Base plate of a cleaning robot, 3,000 a year, wet indoor use. Datum: floor under body centre; x left, y rearward, z up. Underside z165. Load: 650 N between axle y110 and caster contact y−204.
- M6: wheel brackets x±164/±177, y82/138; cable adjusters ±148,181.
- M5: side frames x±150, y−178/−45/40/164; nose x0/±88, y−220 and ±164,−139; caster x±68, y−198/−138; battery x±119, y80/140.
- M4: lifts x−14/24, y−32/202; fan, radius 66 about −62,108 at 0/135/240°.
- Guide bushes Ø28 x±116, y−32/202, M4 at ±11,±15.5; lift screws Ø14 x0, same y.
- Grommet holes: Ø36 at 0,0; 0,236. Ø22 at 92,2; ±118,50; 118,163; 60,−6. Overflow pipe Ø25 at −95,−97, passes free.
- Door faces x±191: magnets y−78/26, z108; pegs Ø4 y−90/−66, z111. Roller cap, 74 wide at z100, top z118, exits right at y−20.
- Rear faces y251, nothing below z98: magnets x±75, pegs x±92, z108; sensor noses 26×12 at ±80,146, M3 at ±24.

One flat plate can take nearly all these neighbours, so I laser cut it from 3 mm S235, bend it and powder coat it. Steel also gives the door magnets something to hold.

Taken as a beam, the plate sees 650 × 0.314 / 4 = 51 N m. Near mid-span I count 368 mm of width without the flanges, less 84 mm of holes, which leaves 426 mm³ and 120 MPa, about half of yield.

Two side flanges fold down to z 100 for the doors. The right one has a 78 mm notch up to z 120 for the roller's cap. Two tabs fold down at the rear and end at z 98. They carry the cover's peg holes and the sensor windows.

The M5 holes, and those for lifts and fan, are sized for clinch nuts, whose hardened steel holds a thread better than the sheet. The guide bushes' M4 and the adjusters' M6 are tapped straight into the 3 mm. The bushes' holes are 28.6 mm, so each bush can settle to its rod before it is screwed down.

CAD program (CadQuery, mm):

```python
"""Chassis."""

import math
import cadquery as cq

SIDES = (1, -1)  # left, right
CLEAR = {3: 3.4, 4: 4.5, 5: 5.5, 6: 6.6, 8: 9}  # ISO 273 medium
CLINCH = {3: 4.2, 4: 5.4, 5: 6.4}  # holes for self-clinching nuts and standoffs; studs take their own diameter
LOOSE_M4 = 5.2  # where a long moulding meets a cut plate


def polar(radius, degrees):
    return radius * math.cos(math.radians(degrees)), radius * math.sin(math.radians(degrees))


VENT_X = (42, -62)
LAMP_H = 27
CORNER_W = 12
DOOR_PEGS = (-90, -66)
MAGNET_Z = 108
SKIRT_PEG = 92
AXLE_Y = 110
WHEEL_BOLTS = [(x, y) for x in (164, 177) for y in (-28, 28)]
BRAKE_X = 148
BRAKE_ARM = 71
BOWDEN_Y = AXLE_Y + BRAKE_ARM
CASTER_Y = -186
HAT_BOLTS = [(s * 68, y) for s in SIDES for y in (-12, 48)]
CHASSIS_Z = 165
CHASSIS_T = 3
FLOOR_Z = CHASSIS_Z + CHASSIS_T
SILL_X, SILL_Y, SILL_Z, SILL_NOTCH, TAIL_X, TAIL_Y = 191, (-97, 35), 100, (78, 20), (51, 109), 251
EAR_X = 176
EAR_Y = -128
NOSE_BOLTS = [(x, -220) for x in (-88, 0, 88)] + [(s * (EAR_X - 12), EAR_Y - 11) for s in SIDES]
FRAME_BOLTS = [(150, y) for y in (-178, -45, 40, 164)]
HANGER_BOLTS = [(119, s * 30) for s in SIDES]
CABLE_WAY_D, HOSE_WAY = 22, (60, -6)
CABLE_WAYS = [(92, 2), (118, 50), (-118, 50), (118, 163), HOSE_WAY]
LUG = 24
REAR_EYE = (sum(TAIL_X) / 2, 146)
LIFT_Y = {"brush": -32, "squeegee": 202}
RISE = {"brush": 35, "squeegee": 52}  # the floor can lift them so far
ROD_X = 116
ROD_Z = {"brush": 95, "squeegee": 46}
GUIDE_D = 28
GUIDE_BOLTS = [(a * 11, b * 15.5) for a in SIDES for b in SIDES]
JACK_BOLTS = (-14, 24)
ROLLER_Y = -20
SQUEEGEE_Y = 236
OVERFLOW_AT = (-95, -97)
GROMMET_D = 36
DRY_AT = (0, 0)
RISERS = [DRY_AT, (0, SQUEEGEE_Y)]
FAN_AT = (VENT_X[1], 108)
FAN_FEET = [polar(66, a) for a in (0, 135, 240)]


def folded(plane, outside, bottom, t, length):
    """A flange of thickness t, bent down from the floor with inner radius t."""
    return (
        plane.moveTo(outside - 20, FLOOR_Z)
        .lineTo(outside - 2 * t, FLOOR_Z)
        .tangentArcPoint((outside, FLOOR_Z - 2 * t), relative=False)
        .lineTo(outside, bottom)
        .lineTo(outside - t, bottom)
        .lineTo(outside - t, FLOOR_Z - 2 * t)
        .tangentArcPoint((outside - 2 * t, FLOOR_Z - t), relative=False)
        .lineTo(outside - 20, FLOOR_Z - t)
        .close()
        .extrude(length)
    )


def paired(spots):
    return [(s * x, y) for s in SIDES for x, y in spots]


def about(centre, spots):
    return [(centre[0] + u, centre[1] + v) for u, v in spots]


def rod_spots():
    return [(s * ROD_X, y) for y in LIFT_Y.values() for s in SIDES]


def guide_bolts():
    return [spot for rod in rod_spots() for spot in about(rod, GUIDE_BOLTS)]


def jack_bolts():
    return [(x, y) for y in LIFT_Y.values() for x in JACK_BOLTS]


def rear_eye_bolts():
    return paired(about(REAR_EYE, paired([(LUG, 0)])))


t = CHASSIS_T
top = cq.Workplane("XY", origin=(0, 0, FLOOR_Z))
flank = cq.Workplane("YZ", origin=(SILL_X, 0, 0))
tail_inside = cq.Workplane("XZ", origin=(0, TAIL_Y - t, 0))

# corners of the right half: x, y, radius
edge = [(100, -244, 30), (138, -231, 20), (160, -200, 20), (160, EAR_Y - 26, 4), (EAR_X, EAR_Y - 26, 3), (EAR_X, EAR_Y + 2, 3), (160, EAR_Y + 2, 4), (160, -106, 4), (184, -106, 6),
        (184, 156, 6), (160, 156, 4), (160, 205, 20), (128, 243, 20), (44, 243, 4), (28, 258, 8)]
chassis = (
    cq.Workplane("XY", origin=(0, 0, CHASSIS_Z))
    .polyline([(x, y) for x, y, _ in edge] + [(-x, y) for x, y, _ in reversed(edge)])
    .close()
    .extrude(t)
)
for x, y, radius in edge:
    chassis = (
        chassis.edges("|Z")
        .filter(lambda e: math.hypot(abs(e.Center().x) - x, e.Center().y - y) < 0.1)
        .fillet(radius)
    )

sill = folded(cq.Workplane("XZ", origin=(0, SILL_Y[0], 0)), SILL_X, SILL_Z, t, SILL_Y[0] - SILL_Y[1])
tail = folded(cq.Workplane("YZ", origin=(TAIL_X[0], 0, 0)), TAIL_Y, ROD_Z["squeegee"] + RISE["squeegee"], t, TAIL_X[1] - TAIL_X[0])
for flange in (sill, tail):
    chassis = chassis.union(flange).union(flange.mirror("YZ"))

# passes the roller and its cap
notch = (
    cq.Workplane("YZ", origin=(-SILL_X - t, 0, 0))
    .center(ROLLER_Y, SILL_Z)
    .rect(SILL_NOTCH[0], 2 * SILL_NOTCH[1])
    .extrude(3 * t)
    .edges("|X")
    .fillet(8)
)
lamps = (
    tail_inside.pushPoints(paired([REAR_EYE]))
    .rect(LAMP_H, CORNER_W + 1)
    .extrude(-2 * t)
    .edges("|Y")
    .fillet(1)
)
chassis = chassis.cut(notch).cut(lamps)

for plane, spots, d in [
    (flank, [(y, MAGNET_Z + 3) for y in DOOR_PEGS], CLEAR[4]),
    (tail_inside, paired([(SKIRT_PEG, MAGNET_Z)]), LOOSE_M4),
    (tail_inside, rear_eye_bolts(), CLEAR[3]),
    (top, paired([(BRAKE_X, BOWDEN_Y)]), 6),  # M6
    (top, paired(about((0, AXLE_Y), WHEEL_BOLTS)), CLEAR[6]),
    (top, paired(FRAME_BOLTS) + NOSE_BOLTS + about((0, CASTER_Y), HAT_BOLTS) + paired(about((0, AXLE_Y), HANGER_BOLTS)), CLINCH[5]),
    (top, jack_bolts() + about(FAN_AT, FAN_FEET), CLINCH[4]),
    (top, guide_bolts(), 4),  # M4
    (top, rod_spots(), GUIDE_D + 0.6),
    (top, [(0, y) for y in LIFT_Y.values()], 16),
    (top, [*RISERS, OVERFLOW_AT], GROMMET_D),
    (top, CABLE_WAYS, CABLE_WAY_D),
]:
    chassis = chassis.copyWorkplane(plane).pushPoints(spots).hole(d)

result = chassis
```
